- Ends the upward stroke of a sprung stem that carries a suction cup, before the spring is crushed.
- Datum: the flat top of the cup's hub, 36 mm in diameter. The stem, 20 mm thick, rises from its centre.
- A coil spring round the stem stands on the same face. Its inside diameter is 25 mm.
- Above, the stem slides in a bush. At rest, the underside of the bush's flange lies 112 mm above the datum; the flange is 30 mm in diameter.
- The stem must stop after 25 mm of travel.
- Worst load: a 1.08 t head and ram set down on all 19 stems, about 560 N each.
- Oil mist and cutting dust; it isn't serviced.
- Yearly need: 760.

There are 112 mm between hub and flange, and the stem may rise 25. A loose tube 87 mm long fills the rest and meets the flange squarely.

It has to live between a 20 mm stem and a 25 mm spring. An outside diameter of 24 with a 1.5 mm wall leaves half a millimetre all round on both sides, so it binds on neither. The ring has 106 mm² of metal, and 560 N gives about 5 MPa.

Turning a shoulder on the stem would mean thicker bar and more cutting. Sawn and deburred tube needs neither. I choose 304 stainless because no coating would last between two rubbing parts.

The part in FreeCAD (millimetres):

```python
"""Stem sleeve."""

import FreeCAD as App
import Part
from FreeCAD import Vector

STEM_STROKE = 25
FRAME_Z = 1620
CUP_BAR = (40, 70, 3)
CUP_H = 45
CUP_LIP_Z = 1390
BUSH_FLANGE = (30, 3)
SLEEVE_D, SLEEVE_WALL = 24, 1.5  # ends the stroke of a stem
STEM_FOOT = CUP_LIP_Z + CUP_H
SPRING_FITTED = FRAME_Z - CUP_BAR[1] - BUSH_FLANGE[1] - STEM_FOOT


def disc(d, bottom, top):
    return Part.makeCylinder(d / 2, top - bottom, Vector(0, 0, bottom))


sleeve = disc(SLEEVE_D, 0, SPRING_FITTED - STEM_STROKE)
sleeve = sleeve.cut(disc(SLEEVE_D - 2 * SLEEVE_WALL, -1, SPRING_FITTED - STEM_STROKE + 1))

result = sleeve
Part.show(result)
```
